This lid closes the electronics end of a robot joint. Nine thousand are needed a year, three per arm.

- Datum: the point where the joint's axis (z) crosses its side port's axis (x).
- The housing is a tube of 116 mm with a 3 mm wall. Its rim is cut at 23°, passing z = 35.5 on the axis and rising toward the port.
- A foam gasket 3 mm thick lies on the rim and should be pressed to 2 mm.
- Four M3 threaded seats stand at 50.5 mm radius: at 45° and 315° on z = 58.6, at 135° and 225° on z = 43.6.
- The screws are M3 x 12 with button heads. Under each head a nylon washer, 6 mm across and 0.5 mm thick, closes the hole.
- The drive board, 108.8 mm across, lies between z = 32 and z = 33.6. Away from the port its edge is inside the lid.
- Wires bow up to z = 65 between x = -17 and x = 35.
- IP54. People work beside the arm, so no sharp edges. It is opened with a hex key.

At 9,000 a year a moulded lid pays for its tool, and PC-ABS is tough enough for knocks. The mould parts just above the sloping rim, at the upper end of the bead's lower round, so the 2° drafted drum draws straight off.

The wall is 2.5 mm, which leaves 0.3 mm round the drive board. The roof is 69.5 mm high on the axis, with its inside at 67, and it tilts up 5° toward the port, where the wires bow. A 10 mm round runs along its edge.

The screws stand inside the outline, so each gets a well that opens outward and widens upward, which needs no slide. The well's floor is 5.5 mm above its seat. Filled solid, it would sink and cool slowly, so a hollow post about 6 mm across and a short rib carry the screw instead. The rib is 1.5 mm wide: at 3 mm it would be thicker than the wall and could leave a sink mark on the drum.

At the rim a rebate leaves the gasket 2 mm, while the lid's edge stops 0.8 mm from the housing. The screws thus land on their seats and the foam is squeezed by a third. A 4 mm bead stiffens the edge.

The bead's lower outer edge stands about 2 mm proud of the housing, where a hand can catch it, so it has a 1 mm round. This round lies in the core half of the mould, which is why the parting line runs above the rim and not on it.

One place is still drawn sharp: the mouths of the wells. They need a 1 mm round before the tool is cut.

CAD program (build123d, mm):

```python
"""Large lid."""

from math import acos, cos, radians, sin, tan
from types import SimpleNamespace as Sizes
from build123d import *

CLEAR = {2: 2.4, 3: 3.4, 4: 4.5, 5: 5.5, 6: 6.6}
LARGE = Sizes(
    name="Large", r=58, seam=-73, port=65, port_wall=9, band=13, rated=135, peak=150,
    gear_r=55, outer_ring=(-52, -32), brim=-28.7, spigot=2, shoulder=-24, web=8, bolt_r=51, bolt=(4, 35), holes=12, head_angle=2,
    ring_r=42.5, flex_r=31, teeth=(-64, -54), roller_r=43, roller=6, seal=4.5, track_r=45.7, gear_end=-77,
    front=(45, 58, 7), front_z=-73, rear=(30, 47, 9), rear_z=-36, bearings=("6809", "6906"), boss_r=28, preload_r=19.5,
    stator_r=42.5, rotor_r=25.5, stack=(-17, 10), turns=4, slots=18, poles=16, cup_wall=4, motor_leads=20, lead_pitch=2.1, lead_notch=11,
    bore_r=10, seat_r=14, collar_r=17, brake_r=12.5, flats=23, brake_z=14.5, shim_r=17.5, washer=1, star=2, star_r=36, hub_r=21, spoke=6, wave=3, clip=1.2, groove_r=11.95,
    code_r=12, code_hub=25, code_out=21, catch=(32, 270), plunger=5, nose=(8, 0.75), coil=(16, 18),
    bracket=4, bracket_r=48, bracket_screw=(4, 12), bracket_eye=4.5, bracket_rib=9, bracket_seat=12,
    posts=(45, 135, 225, 315), post_r=50.5, post_z=17, mid_post=8, top_posts=(15, 0, 0, 15), board_flat=42, plate_r=21, plate_hole=12, tab=13, tie_x=46, bundle=2, strands=3,
    sleeve_r=9.4, sleeve_wall=1.3, funnel=7, sleeve_hole=17.5, sleeve_slot=45, wear_wall=1.6,
    rim_z=35.5, lid_top=69.5, lid_tilt=5, crown=4, lid_wall=2.5, lid_screw=12, well_floor=5.5,
    plugs={"J1": (-33, -10, 0), "J2": (17, -35, 90), "J3": (-12, 33, 0), "J4": (33, -10, 90), "J5": (38, 14, 270), "J6": (0, -48, 180), "J7": (38, -21, 90), "J8": (-17, -35, 270)})
SMALL = Sizes(
    name="Small", r=38, seam=-49, port=50.7, port_wall=4, band=8, rated=14, peak=28,
    gear_r=35, outer_ring=(-36, -23), brim=-20.6, spigot=1.4, shoulder=-18, web=6, bolt_r=32, bolt=(3, 25), holes=8, head_angle=12,
    ring_r=25, flex_r=18, teeth=(-42, -36), roller_r=26.3, roller=3.5, seal=3.3, track_r=28.8, gear_end=-53,
    front=(20, 32, 7), front_z=-50, rear=(17, 26, 5), rear_z=-24.5, bearings=("6804", "6803"), boss_r=16, preload_r=10.2,
    stator_r=25, rotor_r=14, stack=(-11, 1), turns=4, slots=12, poles=10, cup_wall=3, motor_leads=25, lead_pitch=1.4, lead_notch=8,
    bore_r=5.25, seat_r=8, collar_r=9.5, brake_r=7, flats=12.5, brake_z=7.5, shim_r=10, washer=0.5, star=1.5, star_r=24, hub_r=13, spoke=4, wave=1.5, clip=1, groove_r=6.7,
    code_r=6.5, code_hub=14, code_out=11, catch=(21, 135), plunger=3.5, nose=(6, 0.5), coil=(12, 15),
    bracket=3, bracket_r=30, bracket_screw=(3, 10), bracket_eye=3.3, bracket_rib=7, bracket_seat=9,
    posts=(60, 180, 300), post_r=30.5, post_z=6, mid_post=15, top_posts=(8, 8, 8), board_flat=25, plate_r=13, plate_hole=8.5, tab=9, tie_x=30.5, bundle=1.5, strands=2,
    sleeve_r=4.85, sleeve_wall=1, funnel=3.5, sleeve_hole=9, sleeve_slot=70, wear_wall=1.1,
    rim_z=22.5, lid_top=56.5, lid_tilt=0, crown=4, lid_wall=2, lid_screw=6, well_floor=1.8,
    plugs={"J1": (-16, -15, 0), "J2": (-2.5, -19, 0), "J3": (4, 27, 0), "J4": (18.5, -6.5, 0), "J5": (21.5, 10, 270), "J6": (-7, 26, 180), "J7": (22, -15.5, 90)})
WALL = 3
RIM_SLOPE, RIM_BEAD, RIM_HEIGHT = 23, 1.8, 4
LID_DRAFT, LID_ROUND, WELL = 2, 10, 6.6
LID_PANELS = [(115, 180, 0.9, 44, 8), (125, 158, 1.2, 30, 2)]  # wrist lids: from and to in degrees, rise, top, run-out
RIM_GAP = 0.8
WEAR_LIP = 1
GASKET_GAP = 2
LEAD_HOLE = -15
LOW_POST = 15
BOARD = 1.6
PLATE = 2
TAB = Sizes(width=7, waist=4, notch=3, head=3, corner=1)  # a cable tie of 2.5 lies in the waist, between the tab's shoulders and its head
CATCH_GAP = 0.7
BRAKE_SHIM = 0.5  # picked from 0.1 to 1 to set the brake's slip torque
BRACKET_SPREAD, BRACKET_GAP = 15, 0.5  # from the catch to its bracket's screws in degrees, and from the star to the bracket
CODE = Sizes(collar=3, wall=0.8, screw=4, gap=0.7, chip=2.5)  # motor encoder: hub, set screw, gap to the board, chip beside the magnet's rim
for j in (LARGE, SMALL):
    j.mouth = j.seam + j.band / 2 + WEAR_LIP
    j.star_z = j.brake_z + j.washer
    j.wave_z = j.star_z + j.star + j.washer
    j.clip_z = j.wave_z + j.wave + BRAKE_SHIM
    j.board_z = j.post_z + LOW_POST
    j.board_r = j.r - WALL - 0.6
    j.plate_z = j.board_z + BOARD + j.mid_post
    j.tie_z = j.plate_z + PLATE + j.tab - TAB.head - TAB.notch / 2
    j.lip_r = j.front[1] / 2 - 2.5
    j.stroke = CATCH_GAP + j.star + 0.3
    j.brim_r = j.bolt_r - j.bolt[0]
    j.code_ring = (j.code_hub + CODE.collar, j.board_z - CODE.gap)
    j.bracket_z = j.star_z + j.star + BRACKET_GAP
    j.bracket_angles = [j.catch[1] + side * BRACKET_SPREAD for side in (-1, 1)]
    j.bracket_depth = j.bracket_screw[1] - j.bracket + 3
    j.bolt_angles = [LEAD_HOLE + k * 360 / j.holes for k in range(1, j.holes)]
    j.bolt_depth = j.outer_ring[0] + j.bolt[1] - j.shoulder + 2.2


class Round(float):
    """As the third value of a profile's point it rounds that corner; a plain number chamfers it."""


def corners(points):
    """A closed profile as (start, middle of the arc or None, end) for each of its lines and arcs."""
    marks = []
    for before, point, after in zip([points[-1], *points], points, [*points[1:], points[0]]):
        at = Vector(point[:2])
        if len(point) == 2:
            marks.append((at, None))
            continue
        back, ahead = (Vector(before[:2]) - at).normalized(), (Vector(after[:2]) - at).normalized()
        half, size = acos(back.dot(ahead)) / 2, point[2]
        leg = size / tan(half) if isinstance(size, Round) else size
        middle = at + (back + ahead).normalized() * (size / sin(half) - size) if isinstance(size, Round) else None
        marks += [(at + back * leg, middle), (at + ahead * leg, None)]
    return [(a, middle, b) for (a, middle), (b, _) in zip(marks, [*marks[1:], marks[0]]) if (b - a).length > 1e-6]


def outline(points, plane=Plane.XY):
    return plane * Face(Wire([Edge.make_three_point_arc(a, m, b) if m else Edge.make_line(a, b) for a, m, b in corners(points)]))


def section(points):
    """Half the section of a round piece, from (radius, z) points."""
    return outline(points, Plane.XZ)


def polar(radius, angle, z=0):
    return radius * cos(radians(angle)), radius * sin(radians(angle)), z


def level(z):
    return Plane.XY.offset(z)


def rim_plane(j, lift=0):
    slope = radians(RIM_SLOPE)
    return Plane((0, 0, j.rim_z + lift / cos(slope)), x_dir=(cos(slope), 0, sin(slope)), z_dir=(-sin(slope), 0, cos(slope)))


def lid_radius(j, z):
    return j.r + 0.4 - z * tan(radians(LID_DRAFT))


def lid_body(j, wall=0):
    """A drafted drum under a tilted, slightly crowned top."""
    reach, top = j.r + 15, j.lid_top - wall
    crown = Wire([Edge.make_bezier((0, 0, 0), (reach / 2, 0, 0), (reach, 0, -j.crown)),
                  *Wire.make_polygon([(reach, 0, -j.crown), (reach, 0, -100), (0, 0, -100), (0, 0, 0)], close=False).edges()])
    with BuildPart() as body:
        revolve(section([(0, 0), (lid_radius(j, 0) - wall, 0), (lid_radius(j, 100) - wall, 100), (0, 100)]))
        add(Pos(0, 0, top) * Rot(0, -j.lid_tilt, 0) * Solid.revolve(Face(crown), 360, Axis.Z), mode=Mode.INTERSECT)
        fillet(body.edges().filter_by(lambda edge: edge.bounding_box().min.Z > top / 2 and edge.length > 2 * j.r), LID_ROUND - wall)
    return body.part


def lid_seats(j):
    """Angle and level of each face that the lid is screwed onto."""
    return [(angle, j.plate_z + PLATE + length) for angle, length in zip(j.posts, j.top_posts)]


def screw_well(j, angle, z, width, taper):
    """A notch about a lid screw that opens outward and widens upward."""
    shapes = [outline([(-w, -w, Round(w - 0.01)), (12, -w), (12, w), (-w, w, Round(w - 0.01))], level(h)) for w, h in ((width / 2, 0), (width / 2 + taper, 20))]
    return Rot(0, 0, angle) * Pos(j.post_r, 0, z) * Solid.make_loft([shape.outer_wire() for shape in shapes], ruled=True)


def lid_panel(j, start, end, rise, top, run_out):
    """A swelling that grows out of the wall and ends in a slanted step."""
    sections = []
    for z, sunk in ((0, 0), (top, 0), (top + run_out, 3)):
        r = lid_radius(j, z) - sunk
        face = [polar(r - 0.3 + (rise + 0.3) * t, start + (end - start) * t, z) for t in (0, 0.5, 1)]
        sections.append(Wire([Edge.make_three_point_arc(*face), *Wire.make_polygon([face[2], polar(r - 3, end + 3, z), polar(r - 3, start, z), face[0]], close=False).edges()]))
    return Solid.make_loft(sections, ruled=True)


def lid_outside(j):
    with BuildPart() as lid:
        revolve(section([(0, 0), (j.r + RIM_BEAD + 0.6, 0), (j.r + RIM_BEAD - 1.2, 100), (0, 100)]))
        split(bisect_by=rim_plane(j, RIM_GAP + RIM_HEIGHT), keep=Keep.BOTTOM)
        fillet(lid.faces().filter_by(GeomType.PLANE).sort_by(Axis.Z)[-1].edges(), 1.2)
        add(lid_body(j))
        for panel in LID_PANELS * (j is SMALL):
            add(lid_panel(j, *panel))
        split(bisect_by=rim_plane(j, RIM_GAP))
        fillet(lid.faces().filter_by(GeomType.PLANE).sort_by(Axis.Z)[0].edges(), 1)  # the bead's lower edge stands proud of the housing
        for angle, z in lid_seats(j):
            add(screw_well(j, angle, z + j.well_floor, WELL, 0.7), mode=Mode.SUBTRACT)
            with Locations(polar(j.post_r, angle, z)):
                Cone(CLEAR[3] / 2, CLEAR[3] / 2 + 0.1, j.well_floor, align=(Align.CENTER, Align.CENTER, Align.MIN), mode=Mode.SUBTRACT)
    return lid.part


def lid_room(j):
    with BuildPart() as room:
        revolve(section([(0, 0), (j.r + 0.6, 0), (j.r - 0.3, 100), (0, 100)]))  # rebate for the gasket
        split(bisect_by=rim_plane(j, GASKET_GAP), keep=Keep.BOTTOM)
        add(lid_body(j, j.lid_wall))
        for angle, z in lid_seats(j):
            add(screw_well(j, angle, z + max(j.well_floor - j.lid_wall, 0), WELL + 3.2, 0.7), mode=Mode.SUBTRACT)
            if j.well_floor > j.lid_wall:
                with Locations(polar(j.post_r, angle, z)):
                    Cone(2.9, 3, j.well_floor, align=(Align.CENTER, Align.CENTER, Align.MIN), mode=Mode.SUBTRACT)
                add(screw_well(j, angle, z + 0.5, 1.5, 0.4), mode=Mode.SUBTRACT)  # a rib thinner than the wall, against sink marks
    return room.part


L = LARGE
j = L

with BuildPart() as lid:
    add(lid_outside(j))
    add(lid_room(j), mode=Mode.SUBTRACT)

result = lid.part
```
